The throwing arm of a toy catapult swings on this pin between two tower plates, and the pin itself must stand still. From the left plate's outer face it passes that plate to 6 mm, a bush from 6.1 to 11.9, the arm from 12 to 18, a second bush from 18.1 to 23.9, the right plate from 24 to 30 and a last bush from 30.1 to 35.9; plates and arm have round 3.6 mm holes, and the bushes grip a cross 3.4 mm over ribs of 1.9 mm. A child pressing the arm down puts 40 N across the middle of the pin, which pupils push in and pull out by hand, and 20,000 are needed a year.

The bushes ask for a 3.4 mm cross, and the arm turns on the tips of its ribs with 0.2 mm of play. The pin spans 18 mm between the plates. With 40 N spread over the arm's 6 mm, the bending is 20 × 7.5 = 150 N mm, and on the cross's 3.5 mm³ that makes 43 MPa. ABS would be near yielding, so I take nylon with 30% glass.

To keep the pin still, its first 4 mm are round and 3.64 mm thick, a light press in the left plate. The pin is 35.9 mm long and ends flush with the last bush, which keeps the right plate from working outward.

An 8.4 mm head on a 6.4 mm neck stops it at the left plate. The neck is 1 mm high, which leaves an edge for a fingernail when the pin comes out. It is moulded lying down, parted through one rib, so that the grip needs no taper.

CAD program (CadQuery, mm):

```python
"""Pivot pin."""

import cadquery as cq

PITCH = 6
THICK = 6
HOLE = 3.6
GRIP = 0.04
LEAD_IN = 0.3
CROSS_D, CROSS_RIB = 3.4, 1.9  # across the tips of the ribs, and the thickness of a rib
PLAY = 0.1  # end play of what turns
BUSH_L = 5.8
HEAD_D, HEAD_T, NECK_D, NECK_T = 8.4, 1.6, 6.4, 1
TOWER_X = 2 * PITCH
TOWER_SIDE = TOWER_X + THICK / 2


def cross_shaft(length, across=CROSS_D, rib=CROSS_RIB):
    """A length of cross shaft along +z, with a lead-in at its tip."""
    ribs = (
        cq.Workplane("XY")
        .rect(across + 1, rib)
        .extrude(length)
        .union(cq.Workplane("XY").rect(rib, across + 1).extrude(length))
    )
    return (
        cq.Workplane("XY")
        .circle(across / 2)
        .extrude(length)
        .faces(">Z")
        .chamfer(LEAD_IN)
        .intersect(ribs)
    )


def pin_head():
    """A pin's flat head and neck, under z = 0."""
    neck = cq.Workplane("XY").circle(NECK_D / 2).extrude(-NECK_T)
    return (
        cq.Workplane("XY", origin=(0, 0, -NECK_T))
        .circle(HEAD_D / 2)
        .extrude(-HEAD_T)
        .edges("%CIRCLE")
        .fillet(0.5)
        .union(neck)
    )


journal = (
    cq.Workplane("XY")
    .circle((HOLE + GRIP) / 2)
    .extrude(THICK - 2)
    .faces(">Z")
    .chamfer(PLAY)
)

result = (
    pin_head()
    .union(journal)
    .union(cross_shaft(2 * TOWER_SIDE + PLAY + BUSH_L))
)
```
